Design the steering spindle of a cart's drive unit: it hangs from a roller ring, carries the wheel box on two pins so that the box can rock 3 degrees, and lets the motor cables up through its middle. Heights are from the ring's lower face: the inner ring is 35 mm in bore, 59 mm outside and 15 mm high, with M4 threads every 45 degrees on a 45 mm circle, and above it the spindle passes a 38 mm hole and ends at +23 mm. The pins are 12 mm m6 dowels, 28 mm long, on one line across the axis at -24.5 mm, and the bush flanges that run on them start 27.2 mm from the axis; the box top has a 63 mm hole between -4 and -12 mm, and the cables' rubber grip and grommet suit a 25 mm bore. It bears 3,000 N from the wheels, which presses it up against the ring, and 80 N m of tilt, and we make 400 a year.

The ring's bore and the cable way share one axis and the pins need a firm press seat, so I turn the spindle from C45 and mill and ream it afterwards. A 35 mm journal centres the ring, and a 58 mm body bears on its lower face while leaving 2.5 mm in the box's hole for rocking.

Two flats, 54 mm apart, give the bush flanges a plane face with 0.2 mm of play each. The pins' hole is reamed in line to 11.97 mm, so an m6 dowel sits with about 0.04 mm of press. Each pin is held over about 12.5 mm between the chamfers and stops 0.5 mm short of the 25 mm cable bore.

The pins lie where two of the ring's eight screws would pass, so six long M4 screws run up through the body. In the weaker direction four of them take the tilt: 80,000 / (4 × 15.9) = 1,260 N each, under a third of an M4's preload of about 4 kN.

The part in build123d (millimetres):

```python
"""Spindle."""

from math import cos, radians, sin
from build123d import *

CLEAR = {4: 4.5, 5: 5.5, 6: 6.6, 8: 9}  # clearance hole by screw size
LEAD = 0.5  # lead-in chamfer
CHANNEL_T = 5
LOWER_Z = 136
FLOOR_Z = LOWER_Z + CHANNEL_T
BOX_TOP = 114
SHEET = 3
DOUBLER_T = 5
DOUBLER_Z = BOX_TOP - SHEET - DOUBLER_T
SLIDE_FIT = 0.01
RING_BORE = 35
RING_H = 15
INNER_SCREWS, OUTER_SCREWS = ([(pcd / 2 * cos(radians(a)), pcd / 2 * sin(radians(a))) for a in range(0, 360, 45)] for pcd in (45, 83))
SPINDLE_SCREWS = [(x, y) for x, y in INNER_SCREWS if abs(x) > 1]  # the roll pins lie where the other two would
HOUSING_FLOOR = 3
RING_Z = LOWER_Z - HOUSING_FLOOR - RING_H
SPINDLE_D = 58
SPINDLE_FLATS = 54
SPINDLE_BORE = 25
NOSE_D = 34
BAR_H = 25
ROLL_PIN_D = 12
PIN_HOLE = ROLL_PIN_D - 0.03
SPINDLE_Z, ROLL_Z = DOUBLER_Z - BAR_H, DOUBLER_Z - BAR_H / 2
HALF = Rot(0, 0, 180)
SIDES = [Location(), HALF]  # as given, and turned half round


def along_y(y, z):
    """A place whose own z points along +y, and its own y up."""
    return Location(Plane((0, y, z), x_dir=(-1, 0, 0), z_dir=(0, 1, 0)))


def rims(part, *where):
    """The circular edges of a round piece, each given as (diameter, z)."""
    return [e for e in part.edges().filter_by(GeomType.CIRCLE) for d, z in where
            if abs(2 * e.radius - d) < 1e-3 and (e.arc_center - Vector(0, 0, z)).length < 1e-3]


def half_section(*points):
    """A round piece's half section in the XZ plane, from (diameter, z) points."""
    with BuildSketch(Plane.XZ) as section:
        with BuildLine():
            Polyline([(d / 2, z) for d, z in points], close=True)
        make_face()
    return section.sketch


# Origin on the face under the roller ring; the box rocks on its two pins, and the cables rise through it
bottom, top, journal = SPINDLE_Z - RING_Z, FLOOR_Z - RING_Z, RING_BORE - SLIDE_FIT
with BuildPart() as spindle:
    revolve(half_section((SPINDLE_BORE, bottom), (SPINDLE_D, bottom), (SPINDLE_D, 0), (journal, 0), (journal, RING_H - LEAD),
                         (NOSE_D, RING_H), (NOSE_D, top), (SPINDLE_BORE, top)))
    chamfer(rims(spindle, (SPINDLE_BORE, bottom), (SPINDLE_D, bottom), (SPINDLE_D, 0), (NOSE_D, top), (SPINDLE_BORE, top)), LEAD)
    Box(2 * SPINDLE_D, SPINDLE_FLATS, 4 * SPINDLE_D, mode=Mode.INTERSECT)
    with Locations(SPINDLE_SCREWS):
        Hole(CLEAR[4] / 2)
    with Locations([side * along_y(SPINDLE_FLATS / 2, ROLL_Z - RING_Z) for side in SIDES]):
        CounterSinkHole(PIN_HOLE / 2, ROLL_PIN_D / 2 + LEAD, depth=SPINDLE_FLATS / 2, counter_sink_angle=90)

result = spindle.part
```
